Each foot of a toy robot holds a gearbox that splits along its motor's axis. Design the left foot's outer half, which is also the right foot's inner half. In mm: out from the foot's middle, ahead or back of the ankle, up from the floor. The split is 2 out.

- Motor: Ø20 with flats 15 apart, above and below, 25 long, axis 13 up, front face 7.4 ahead. A bearing boss stands on each end: Ø6 on the front face, Ø10 on the rear one.
- Crown gear: Ø14.05, outer face 6.05 out, on a Ø2 pin 5.5 back/13 up. A gate stub stands on that face at radius 2.5.
- Second gear: Ø13.7, outer face 1.2 out, on a Ø2 pin 7.4 back/21.8 up.
- Axle: Ø2, 13 back/9 up. Its gear lies in the inner half; the road wheel starts 9.2 out. It loads this half with up to 12.5 N.
- Link, 3.2 thick on the foot's middle, on a Ø2 pin 9 ahead/24 up.
- Shoe: two tapered sockets, Ø2.95, 8.1 out, at 2 ahead/12 up and 12.5 back/21.5 up.
- Two 2.3 mm tapping screws close the box; their holes in the other half are at 3.2 ahead/6.3 up and 2.2 ahead/25.6 up.
- 200,000 a year.

Splitting on the motor's axis lets gears and motor be laid in from one side, and both halves pull straight from their moulds. I use natural ABS, which holds its size well enough for small gears.

Round wells surround the gears, with a floor 6.2 mm out, 0.15 mm behind the crown gear. A groove 1.5 wide and 0.5 deep in that floor lets the gate stub go round. The second gear sits deeper, so a Ø5.3 pillar reaches in to 1.35 mm. It stands 0.85 mm off the pin's centre, away from the crown gear; centred, it would hit that gear's rim.

Pin holes are Ø2.05 and the axle's is Ø2.15. Bosses 1 mm high make the axle's hole 2.8 mm long: 12.5/(2 × 2.8) = 2.2 MPa. The link's pin wedges in a tighter Ø1.98 hole.

A cradle fits the motor's lower flat, so the can cannot turn, and a strap round the can's side hooks behind it. Two tapered Ø3 pegs outside wedge into the shoe.

CAD program (FreeCAD, mm):

```python
"""Gearcase lid."""

import math
import FreeCAD as App
import Part
from FreeCAD import Vector

ANKLE_Z = 18.5
WALL = 1.8
PLAY = 0.2
SLIGHT = 0.55
SHUT_OFF = 4
CLEAR_D = 2.6
BOSS_D = 4.8
LINK_OFFSET = (-9, 5.5)
LINK_T = 3.2
WHEEL_D = 18
PIN_D = 2
MODULE = 0.5
PINION_TEETH = 10
STEP_TEETH = 26
AXLE_AT, CROWN_AT, IDLER_LEAN = (13, WHEEL_D / 2), (5.5, 13), 12
STEP_SPAN = MODULE * (PINION_TEETH + STEP_TEETH) / 2
IDLER_AT = (CROWN_AT[0] + STEP_SPAN * math.sin(math.radians(IDLER_LEAN)), CROWN_AT[1] + STEP_SPAN * math.cos(math.radians(IDLER_LEAN)))
MOTOR_AT, MOTOR_D, MOTOR_FLATS, MOTOR_L = (2, -7.4, CROWN_AT[1]), 20, 15, 25  # 130-size can motor
CASE_X, CASE_ROOM, CASE_PEGS, CASE_PEG_D = 8, 6.2, ((-2, 12), (12.5, 21.5)), 3
CASE_WELLS = ((CROWN_AT, 14.7), (IDLER_AT, 14.3), (AXLE_AT, 13.2))
ANKLE_PIN = (LINK_OFFSET[0], ANKLE_Z + LINK_OFFSET[1])
CASE_SCREWS = ((-3.2, 6.3), (-2.2, 25.6))
IDLER_X = 1.2
CROWN_GATE_R, GATE_GROOVE = 2.5, (1.5, 0.5)  # the vestige of the crown gear's gate runs in a groove of the lid: wide, deep


def across(u, v, start, end, d, taper=0.0):
    """A round along x through (y, z)."""
    return rod((start, u, v), (end, u, v), d, taper)


def rod(a, b, d, taper=0.0):
    """A round from a to b, d across at a and opening toward b by taper degrees."""
    a, run = Vector(*a), Vector(*b) - Vector(*a)
    if not taper:
        return Part.makeCylinder(d / 2, run.Length, a, run)
    return Part.makeCone(d / 2, d / 2 + run.Length * math.tan(math.radians(taper)), run.Length, a, run)


def outline(points, x, r=0.0, inset=0.0):
    """A wire at x through points (y, z), listed anticlockwise, with corners of radius r, then moved inward by inset."""
    points = [Vector(x, u, v) for u, v in points]
    axis = Vector(1, 0, 0)
    corners = []
    for i, p in enumerate(points):
        n1 = axis.cross(p - points[i - 1]).normalize()
        n2 = axis.cross(points[(i + 1) % len(points)] - p).normalize()
        miter = (n1 + n2) * (1 / (1 + n1.dot(n2)))
        if r:
            turn = 1 if n1.cross(n2).x > 0 else -1  # -1 at an inner corner
            centre = p + miter * (turn * r)
            reach = turn * (r - turn * inset)
            corners.append((centre - n1 * reach, centre - (n1 + n2).normalize() * reach, centre - n2 * reach))
        else:
            corners.append(p + miter * inset)
    if not r:
        return Part.makePolygon(corners + corners[:1])
    edges = []
    for i, corner in enumerate(corners):
        edges.append(Part.Arc(*corner).toShape())
        edges.append(Part.LineSegment(corner[2], corners[(i + 1) % len(corners)][0]).toShape())
    return Part.Wire(edges)


def oblong(u0, u1, v0, v1):
    return [(u0, v0), (u1, v0), (u1, v1), (u0, v1)]


def prism(points, start, end, taper, r=0.0):
    """The outline through points (y, z), extruded along x from start to end; it narrows toward end by taper degrees."""
    inset = (end - start) * math.tan(math.radians(taper))
    return Part.makeLoft([outline(points, start, r), outline(points, end, r, inset)], True, True)


def case_room():
    """The gears' wells, the motor's bed and its two bearing seats."""
    seam, face, z = MOTOR_AT
    rear = face - MOTOR_L - 0.1
    bed = rod((seam, 0, z), (seam, -40, z), MOTOR_D + 0.1).common(
        prism(oblong(rear - 0.05, face + 0.1, z - MOTOR_FLATS / 2 - 0.1, z + MOTOR_FLATS / 2 + 0.3), seam - 1, seam + 12, SLIGHT))
    return [*(across(*at, CASE_ROOM, seam - 1, d, SLIGHT) for at, d in CASE_WELLS),
            prism(oblong(face + 1.4, CROWN_AT[0], z - 3.4, z + 3.4), seam - 1, CASE_ROOM, SLIGHT),
            bed, rod((seam, face - 1, z), (seam, face + 2, z), 6.1), rod((seam, rear + 1, z), (seam, rear - 3, z), 10.4)]


def case_bracket():
    return [(-11.6, 26.8), (-11.6, 21.3), (-6.8, 21.3), (-5, 16), (4, 16), (4, 28.5), (-4, 28.5)]


def cradle_edges():
    """The edges of the motor's cradle and of its strap, which lean."""
    seam, face, z = MOTOR_AT
    rear = face - MOTOR_L - 2.3
    return prism([(face + 3, z + 5.3), (rear, z + 4.5), (rear, z - 4.5), (face - 9.4, z - 4.5), (face - 6.5, 2), (face + 3, 2)], seam, seam + 12, SHUT_OFF)


def case_half():
    """It parts on the motor's axis. A strap on each half hooks behind the motor, whose lower flat lies in the cradle."""
    seam, face, z = MOTOR_AT
    lean = Vector(*IDLER_AT) + (Vector(*IDLER_AT) - Vector(*CROWN_AT)).normalize() * 0.85
    rear = face - MOTOR_L - 0.1
    cradle = prism(oblong(rear - 1.3, face + 1.4, 4, z + 9), seam, seam + 12, SLIGHT).common(cradle_edges())
    parts = [across(*at, CASE_X, seam, d + 2, SLIGHT) for at, d in CASE_WELLS]
    parts.append(prism(oblong(face + 0.3, CROWN_AT[0], 3.9, z + 4.6), seam, CASE_X, SLIGHT, r=1))
    parts.append(rod((seam, 0, z), (seam, -40, z), MOTOR_D + 2.7).common(cradle))
    parts.append(prism(case_bracket(), seam, seam + WALL, 1, r=1.5))
    parts += [across(*ANKLE_PIN, CASE_X + 1, LINK_T / 2 + PLAY, 4.4, SLIGHT), across(*CASE_SCREWS[1], CASE_X, seam, BOSS_D + 0.2, SLIGHT)]
    parts += [across(*at, CASE_X, CASE_X + 2.4, CASE_PEG_D, -2) for at in CASE_PEGS]
    parts += [across(*at, CASE_X + 1, CASE_X - 1, 4.4, 2) for at, _ in CASE_WELLS]
    half = parts[0].multiFuse(parts[1:]).removeSplitter()
    half = half.cut(case_room())
    half = half.fuse(across(lean.x, lean.y, IDLER_X + 0.15, 7, 5.3, SLIGHT)).removeSplitter()
    half = half.cut([across(*at, -CASE_X - 0.05, CASE_X + 0.05, PIN_D + 0.05) for at in (CROWN_AT, IDLER_AT)] + [across(*AXLE_AT, -10, 10, PIN_D + 0.15)])
    return half.cut(across(*ANKLE_PIN, CASE_X + 0.05, 0, PIN_D - 0.02, SLIGHT))  # the ends of the levelling link's pin wedge in these


def make_gearcase_lid():
    lid = case_half()
    lid = lid.cut([across(*at, 0, 9, CLEAR_D - 0.1, SLIGHT) for at in CASE_SCREWS])
    wide, deep = GATE_GROOVE
    groove = across(*CROWN_AT, CASE_ROOM + deep, CASE_ROOM - 1, 2 * CROWN_GATE_R + wide, 5).cut(
        across(*CROWN_AT, CASE_ROOM + deep, CASE_ROOM - 1, 2 * CROWN_GATE_R - wide, -5))
    return lid.cut(groove).removeSplitter()


result = make_gearcase_lid()
Part.show(result)
```
